- Job: one of two side pieces of the moving lever in a spot welding gun. It takes the actuator's push at the top and turns it into force on the upper arm.
- Datum: pivot axis, with x to the rear and z up, the upper arm level.
- Pivot: a bronze bush, 36 mm outside, pressed in from the inner face.
- Rod pin: x = -27, z = 267. A cap with a 36 mm spigot and 62 mm flange, 4 mm thick, closes it from outside, on three M5 screws 24.5 mm from the pin's axis.
- Arm block: 70 mm wide between the two side pieces, x = -72 to 40, z = 118 to 216, with the arm's 56 mm bore at z = 167.
- Load: 4.1 kN at the pin, 5.1 kN at the pivot, and 3 kN at the electrode, 366 mm ahead of the pivot.
- Room: a fixed block lies 44 mm below the pivot. The actuator's nose comes within 38 mm of the pin's axis. Outward there are 20 mm from the block to a fixed plate.
- 150 a year, in spatter.

The two bores must stay parallel and 268 mm apart under load, so the cheek is a 15 mm plate of 7075-T6, which leaves 5 mm to the fixed plate. The pin cap's flange takes 4 of them, so 1 mm is left where it passes that plate with the jaw wide open. The boss radius is 40 mm at the pivot and 32 at the pin, inside the 44 and 38 mm that the neighbours allow.

The joint to the block must pass 3 kN x 349 mm = 1.05 kNm. Six M10 screws stand in two rows, 37 mm above and below the arm. At about 40 kN each and a friction of 0.15 they hold some 1.8 kNm before slipping. The lower row's heads are sunk 9 mm into this cheek, and the upper row screws into it, so long bolts pass through the whole lever from both sides.

Two 8 mm dowels keep the bores in line. Their holes and both bores are cut in one set-up from the inner face.

The model, in CadQuery:

```python
"""Far cheek."""

from math import acos, atan2, cos, degrees, hypot, radians, sin
import cadquery as cq

UPPER_AXIS = 167
ROD_PIN = (-27, 267)
PLATE_T = 15
CHEEK_Y = 35
FRONT = -72
COLUMNS, DOWEL_COLUMNS = (-59, -17, 25), (-38, 4)
CHEEK_DOWEL = 8.01
UPPER_ROW = 37                          # bolts above and below the upper arm
EAR_R = 32
CHEEK_BOSS_R = 40
SETTING_HOLE = (-31, 14)
PIVOT_BUSH_D = 36
PIN_CAP_CIRCLE = 24.5
PIN_CAP_SPIGOT = 36
CLEAR = {4: 4.5, 5: 5.5, 6: 6.6, 8: 9, 10: 11}
HEAD = {4: 7, 5: 8.5, 6: 10, 8: 13, 10: 16, 12: 18}


def polar(r, angle, about=(0, 0)):
    return about[0] + r * cos(radians(angle)), about[1] + r * sin(radians(angle))


def circle_of(r, count, start=0, about=(0, 0)):
    return [polar(r, start + 360 * k / count, about) for k in range(count)]


def across(y):
    """The workplane at y, with x and z as its axes; it looks toward -y."""
    return cq.Workplane("XZ", origin=(0, y, 0))


def wrap(plane, *circles):
    """The outline that a band makes round circles (x, y, r), given anticlockwise."""
    pairs = list(zip(circles, circles[1:] + circles[:1]))
    normals = [degrees(atan2(b[1] - a[1], b[0] - a[0]) - acos((a[2] - b[2]) / hypot(b[0] - a[0], b[1] - a[1]))) for a, b in pairs]
    sketch = plane.moveTo(*polar(circles[0][2], normals[-1], circles[0]))
    for k, (a, b) in enumerate(pairs):
        turn = (normals[k] - normals[k - 1]) % 360
        sketch = sketch.threePointArc(polar(a[2], normals[k - 1] + turn / 2, a), polar(a[2], normals[k], a))
        if k < len(pairs) - 1:
            sketch = sketch.lineTo(*polar(b[2], normals[k], b))
    return sketch.close()


CHEEK_OUT = CHEEK_Y + PLATE_T
TOP_BOLTS, BOTTOM_BOLTS = ([(x, UPPER_AXIS + s * UPPER_ROW) for x in COLUMNS] for s in (1, -1))
UPPER_DOWELS = [(x, UPPER_AXIS - UPPER_ROW) for x in DOWEL_COLUMNS]
CAP_ANGLE = 60

inner, outer = across(CHEEK_Y), across(CHEEK_OUT)
shape = wrap(inner, (0, 0, CHEEK_BOSS_R), (22, 215, 20), (*ROD_PIN, EAR_R), (FRONT + 30, 238, 30), (FRONT + 30, 68, 30))
plate = shape.extrude(-PLATE_T)

# pivot bush, chamfered on the inner face
plate = plate.copyWorkplane(inner).hole(PIVOT_BUSH_D)
plate = plate.edges(cq.selectors.NearestToPointSelector((0, CHEEK_Y, 0))).chamfer(0.5)

# rod pin, chamfered on the outer face, and the screws of its cap
plate = plate.copyWorkplane(inner).pushPoints([ROD_PIN]).hole(PIN_CAP_SPIGOT)
plate = plate.edges(cq.selectors.NearestToPointSelector((ROD_PIN[0], CHEEK_OUT, ROD_PIN[1]))).chamfer(0.5)
plate = plate.copyWorkplane(inner).pushPoints(circle_of(PIN_CAP_CIRCLE, 3, CAP_ANGLE, ROD_PIN)).hole(5)

plate = plate.copyWorkplane(inner).pushPoints([SETTING_HOLE]).hole(CLEAR[8])

# threaded bolt holes above the arm, counterbored ones below it
plate = plate.copyWorkplane(inner).pushPoints(TOP_BOLTS).hole(10)
plate = plate.copyWorkplane(inner).pushPoints(BOTTOM_BOLTS).hole(CLEAR[10])
plate = plate.copyWorkplane(outer).pushPoints(BOTTOM_BOLTS).circle((HEAD[10] + 1) / 2).cutBlind(9)

plate = plate.copyWorkplane(inner).pushPoints(UPPER_DOWELS).hole(CHEEK_DOWEL, 9)

result = plate
```
